- Upper deck of a caged drone's body. It ties four arms together and carries a damped 8 kg camera mount.
- Datum: plate centre, x and y in mm.
- Four 330 mm propellers turn on axes (±180, ±180), 11 mm below the underside. Their air must pass.
- M3 standoffs below at (±66, ±50), (±50, ±66), (±143, ±10.5) and (±10.5, ±143).
- Arms 12 mm thick on the diagonals: a key 47 to 52 from the centre, an M3 screw at 41.5, and the full arm rising through the plate from 65 outward. Each key pulls up to 235 N.
- M4 damper screws enter from above at (±79, 0) and (0, ±94).
- A 6 mm thick tilt arc passes on x = 0, between y = -71 and -53, and floats 2 mm.
- Panel socket 8.2 x 16 at (-115, 0), with M2.5 screws 25 apart.
- Electronics under the middle must be reachable by hand.
- 40 a year.

The propellers set the outline. I take a 296 mm square and cut four arcs of 167.5 mm radius from it, which leaves a cross with a wing on each side. Nothing on it needs depth, so it is one flat piece of 3 mm phenolic laminate, routed in one set-up.

Each arm key is 12 x 3 mm, but the mortise's relieved corners leave 9.1 mm of flat wall, and the key's rounded tip and relieved root leave about 2.2 mm of height. So 235 N gives about 12 MPa, still far below what the laminate bears. The arm notches open into the arcs, which lets the plate drop over arms that are already standing. Mortise corners are relieved at 1.1 mm radius, because a round cutter can't leave them square.

The hatch is a diamond 68 mm across its flats. Turned this way its sides face the arms, and 6 mm of sheet remains beside each arm screw. The camera mount covers the hatch, 4.5 mm above the plate, so its four M4 screws must come out and the mount be lifted off before fingers can reach the electronics. The arc's slot is 12 mm wide, 3 mm clear on each side against 2 mm of float, and runs into the hatch. The damper holes take pressed M4 nuts, since 3 mm laminate is too thin to hold a thread.

The model, in CadQuery:

```python
"""Top plate."""

import math
import cadquery as cq

ROTOR = 180  # rotor axes, in x and y
OPEN_R = 167.5  # opening round each rotor, in rims and body plates
PLATE = 3
PLAY = 0.1  # each side of a tenon or tab
RELIEF = 1.1  # radius in a mortise's corners
M25_HOLE = 2.7
M3_HOLE = 3.2
QUARTER_INCH = 6.35  # 1/4-20 UNC, the camera thread of ISO 1222
WING = 148
WING_POST = (143, 10.5)
ARM_POST = (66, 50)
SPARE_HOLE = (90, 17.5)
SOCKET_X, SOCKET_SIZE, SOCKET_SCREWS = -115, (8.2, 16), 25  # XT60E-F panel socket
HATCH, HATCH_R = 48, 20  # a diamond under the damped base, for a hand at the sockets and the fuse
ARM_T = 12
ARM_NOSE, ARM_NOTCH = 65, 30  # where an arm begins on a body plate, from the centre; length of its notch
ARM_KEY = (47, 52)  # the keys that take the pull of the limbs into the body plates
ARM_BOLT = 41.5
DAMPERS = [(79, 0), (0, 94), (-79, 0), (0, -94)]
DECK_WAY = 12
STAY_WAY_Y = (-74.5, -20)


def polar(r, degrees):
    return r * math.cos(math.radians(degrees)), r * math.sin(math.radians(degrees))


def four(x, y):
    return [(x, y), (-x, y), (-x, -y), (x, -y)]


def rounded(length, width, radius, angle=0):
    return cq.Sketch().rect(length, width, angle).vertices().fillet(radius).reset()


def mortise(length, width):
    return (
        cq.Sketch()
        .rect(length + 2 * PLAY, width + 2 * PLAY)
        .rarray(length - RELIEF, width - RELIEF, 2, 2)
        .circle(RELIEF)
        .reset()
        .clean()
    )


SPINE_POSTS = four(WING_POST[1], WING_POST[0])
BODY_POSTS = four(*ARM_POST) + four(*ARM_POST[::-1]) + four(*WING_POST)
ARM_SCREWS = four(*polar(ARM_BOLT, 45))


def body_plate():
    return (
        cq.Workplane("XY")
        .box(2 * WING, 2 * WING, PLATE, centered=(True, True, False))
        .pushPoints(four(ROTOR, ROTOR))
        .circle(OPEN_R)
        .cutBlind(PLATE)
        .edges("|Z")
        .fillet(4)
        .polarArray(ARM_NOSE + ARM_NOTCH / 2, 45, 360, 4)
        .placeSketch(mortise(ARM_NOTCH, ARM_T))
        .cutBlind(PLATE)
        .polarArray(sum(ARM_KEY) / 2, 45, 360, 4)
        .placeSketch(mortise(ARM_KEY[1] - ARM_KEY[0], ARM_T))
        .cutBlind(PLATE)
        .pushPoints(BODY_POSTS + SPINE_POSTS + ARM_SCREWS)
        .circle(M3_HOLE / 2)
        .cutBlind(PLATE)
    )


PRESS_NUTS = {3: (4.2, 6.3, 1.5), 4: (5.4, 7.9, 2), QUARTER_INCH: (8.7, 11, 4)}  # shank, body, height
PRESS_HOLES = {d: shank - 0.06 for d, (shank, _, _) in PRESS_NUTS.items()}

plate = (
    body_plate()
    .pushPoints([(0, sum(STAY_WAY_Y) / 2)])
    .placeSketch(rounded(DECK_WAY, STAY_WAY_Y[1] - STAY_WAY_Y[0], 2))
    .cutBlind(PLATE)
    .pushPoints([(0, 0)])
    .placeSketch(rounded(HATCH * math.sqrt(2), HATCH * math.sqrt(2), HATCH_R, 45))
    .cutBlind(PLATE)
    .pushPoints(DAMPERS)
    .circle(PRESS_HOLES[4] / 2)
    .cutBlind(PLATE)
    .pushPoints(four(*SPARE_HOLE) + four(*SPARE_HOLE[::-1]))
    .circle(M3_HOLE / 2)
    .cutBlind(PLATE)
    .pushPoints([(SOCKET_X, 0)])
    .placeSketch(rounded(SOCKET_SIZE[0] + 0.4, SOCKET_SIZE[1] + 0.4, 2))
    .cutBlind(PLATE)
    .pushPoints([(SOCKET_X, -SOCKET_SCREWS / 2), (SOCKET_X, SOCKET_SCREWS / 2)])
    .circle(M25_HOLE / 2)
    .cutBlind(PLATE)
)

result = plate
```
